This wheel drives a pinion pressed into it, in a servo gearbox where both must turn around a fixed post on their own axis. Above the gearbox floor, the post is 7.6 mm across and 5.0 mm high, and the pinion begins at 5.3 mm with a stub 2.2 mm long, whose nine teeth of module 0.4 and 25 degrees, with a profile shift of 0.35, are turned down to 4.1 mm across. The driving pinion, 9.2 mm away, has 14 teeth of module 0.3 and 20 degrees, with a profile shift of 0.75, between 1.2 and 3.6 mm; a wheel turns below 1.2 mm, and above 3.6 mm another pinion of 3.65 mm tip radius turns on the driving pinion's axis. The reduction is 3.4 : 1 and the stall torque 0.55 N m, in grease, for 30,000 servos a year.

The teeth have to run low, beside the post, while the pinion starts above it. So the wheel is a cup turned upside down over the post. Its 8.2 mm bore clears the post by 0.3 mm, and its 10.2 mm outside leaves a 1 mm wall and 0.45 mm to the neighbouring pinion.

For 3.4 : 1 the rim has 47 teeth, 14.35 mm over the tips. They are 1.8 mm wide, which keeps 0.3 mm from the wheel below.

The cup's 2.2 mm end takes the whole stub. Its hole is broached to the stub's own teeth, 0.02 mm tight, so the teeth act as keys. At 0.55 N m their flanks see under 50 MPa. A countersink leads the stub in.

The cup is turned from 16MnCr5 bar, bored in a second holding, broached and hobbed. Only the teeth are case-hardened; the seat stays soft for pressing.

The model, in build123d:

```python
"""Second wheel; z = 0 is the underside of its teeth, 1.5 mm above the gearbox floor.

DECK_TOP, which is that floor, and the heights ending in _Z count from the case's joint, 2.9 mm above the floor.
"""

import math
from collections import namedtuple
from build123d import *

LEAD_IN = 0.3
Gear = namedtuple("Gear", "module teeth shift addendum angle backlash", defaults=(1, 20, 0.015))
MOTOR_PINION, FIRST_WHEEL = Gear(0.2, 9, 0.5, 0.85), Gear(0.2, 76, -0.5, backlash=0.03)
FIRST_PINION, SECOND_WHEEL = Gear(0.3, 14, 0.75, 0.8), Gear(0.3, 47, -0.58)  # shifted to span the third mesh's centres
SECOND_PINION, THIRD_WHEEL = Gear(0.4, 9, 0.35, 0.9, 25), Gear(0.4, 37, -0.35, angle=25)
THIRD_PINION, OUTPUT_WHEEL = Gear(0.5, 12, 0.45, 0.85, 25), Gear(0.5, 33, -0.45, angle=25, backlash=0.025)
MESHES = [(MOTOR_PINION, FIRST_WHEEL), (FIRST_PINION, SECOND_WHEEL), (SECOND_PINION, THIRD_WHEEL), (THIRD_PINION, OUTPUT_WHEEL)]
CENTRES = [pinion.module * (pinion.teeth + wheel.teeth) / 2 for pinion, wheel in MESHES]
OUTPUT_Y = 10
CENTRE_Y = OUTPUT_Y - CENTRES[3]
REAR_Y = CENTRE_Y - CENTRES[2]
ROOT_ROUND = 0.2  # the depth of the arc at the root, times the module
DECK_TOP = -2.9
THRUST_BOSS_H = 0.2
GEAR_GAP = 0.3
FIRST_FACE, SECOND_FACE, OUTPUT_FACE, THIRD_FACE = 1, 1.8, 4.8, 3
FIRST_Z = DECK_TOP + THRUST_BOSS_H
SECOND_WHEEL_Z = FIRST_Z + FIRST_FACE + GEAR_GAP
THIRD_Z = SECOND_WHEEL_Z + SECOND_FACE + GEAR_GAP  # it stands on the first gear's pinion
OUTPUT_Z = THIRD_Z + 0.1
THIRD_TOP_Z = OUTPUT_Z + OUTPUT_FACE + GEAR_GAP + THIRD_FACE
Axle = namedtuple("Axle", "y bore bush_d bush_l")
REAR_AXLE = Axle(REAR_Y, 2, 6, 1.9)
SHIM_T = 0.2
HOOD_BUSH_Z = 0.3
Cluster = namedtuple("Cluster", "pinion length stub_d stub_l wheel face")
SECOND_PINION_Z = HOOD_BUSH_Z + REAR_AXLE.bush_l + SHIM_T
SECOND = Cluster(SECOND_PINION, THIRD_TOP_Z + GEAR_GAP - SECOND_PINION_Z, 4.1, 2.2, SECOND_WHEEL, SECOND_FACE)
STUB_PRESS, MOUTH_PLAY, MOUTH_ANGLE = 0.02, 0.05, 120
CUP_D, CUP_BORE = 10.2, 8.2
CUP_DEPTH = SECOND_PINION_Z - SECOND_WHEEL_Z
CUP_H = CUP_DEPTH + SECOND.stub_l
ON_Z = (Align.CENTER, Align.CENTER, Align.MIN)
UNDER_Z = (Align.CENTER, Align.CENTER, Align.MAX)


def polar(radius, angle):
    return radius * math.cos(angle), radius * math.sin(angle)


def tip_r(gear):
    return gear.module * (gear.teeth / 2 + gear.addendum + gear.shift)


def root_r(gear):
    return gear.module * (gear.teeth / 2 - 1.25 + gear.shift)


def half_tooth(gear, radius):
    """Half the angle that an involute tooth spans at this radius."""
    pressure, pitch_r = math.radians(gear.angle), gear.module * gear.teeth / 2
    thickness = gear.module * (math.pi / 2 + 2 * gear.shift * math.tan(pressure)) - gear.backlash
    roll = math.acos(min(1, pitch_r * math.cos(pressure) / radius))
    return thickness / (2 * pitch_r) + math.tan(pressure) - pressure - math.tan(roll) + roll


def toothed(gear, inner=None, outer=None):
    """A gear's outline with a tooth on +x and round roots, or what lies of it between two radii.

    Inside the base circle the flanks are radial.
    """
    floor, outer = inner or root_r(gear), outer or tip_r(gear)
    foot_r = inner or floor + ROOT_ROUND * gear.module
    start = max(foot_r, gear.module * gear.teeth / 2 * math.cos(math.radians(gear.angle)))
    radii = [start + (outer - start) * (k / 4) ** 1.5 for k in range(5)]
    rising, falling = ([polar(r, side * half_tooth(gear, r)) for r in radii] for side in (-1, 1))
    foot, pitch = half_tooth(gear, foot_r), 2 * math.pi / gear.teeth
    with BuildLine() as tooth:
        Spline(*rising)
        RadiusArc(rising[-1], falling[-1], -outer)
        Spline(*falling[::-1])
        if start > foot_r:
            Line(polar(foot_r, -foot), rising[0])
            Line(falling[0], polar(foot_r, foot))
        ThreePointArc(polar(foot_r, foot), polar(floor, pitch / 2), polar(foot_r, pitch - foot))
    with BuildSketch() as outline:
        make_face([edge.rotate(Axis.Z, k * 360 / gear.teeth) for k in range(gear.teeth) for edge in tooth.edges()])
    return outline.sketch


def stub_pilot(cluster):
    """The drilled hole of a wheel, which clears the root fillets of the stub."""
    return round(2 * root_r(cluster.pinion) + 0.7 * cluster.pinion.module, 1)


def stub_seat(cluster):
    """The broached hole of a wheel: keyed by the stub's teeth and tight on their tips and flanks."""
    thinner = cluster.pinion._replace(backlash=cluster.pinion.backlash + STUB_PRESS / 2)
    return toothed(thinner, stub_pilot(cluster) / 2, (cluster.stub_d - STUB_PRESS) / 2)


def rims(builder, z, radius):
    """The circular edges of one radius at one height."""
    circles = builder.edges().filter_by(GeomType.CIRCLE)
    return [e for e in circles if abs(e.center().Z - z) < 1e-4 and abs(e.radius - radius) < 1e-4]


def seat_mouth(cluster):
    """The countersink that leads a stub into its wheel; z = 0 is the wheel's face."""
    radius = cluster.stub_d / 2 + MOUTH_PLAY
    with BuildPart() as mouth:
        Cone(0, radius, radius / math.tan(math.radians(MOUTH_ANGLE / 2)), align=UNDER_Z)
    return mouth.part


with BuildPart() as wheel:
    extrude(toothed(SECOND_WHEEL), amount=SECOND.face)
    # Cup that covers the post
    Cylinder(CUP_D / 2, CUP_H, align=ON_Z)
    chamfer(rims(wheel, CUP_H, CUP_D / 2), LEAD_IN)
    Cylinder(CUP_BORE / 2, CUP_DEPTH, align=ON_Z, mode=Mode.SUBTRACT)
    # Seat of the pinion, countersunk
    extrude(stub_seat(SECOND), amount=CUP_H, mode=Mode.SUBTRACT)
    with Locations((0, 0, CUP_H)):
        add(seat_mouth(SECOND), mode=Mode.SUBTRACT)

result = wheel.part
```
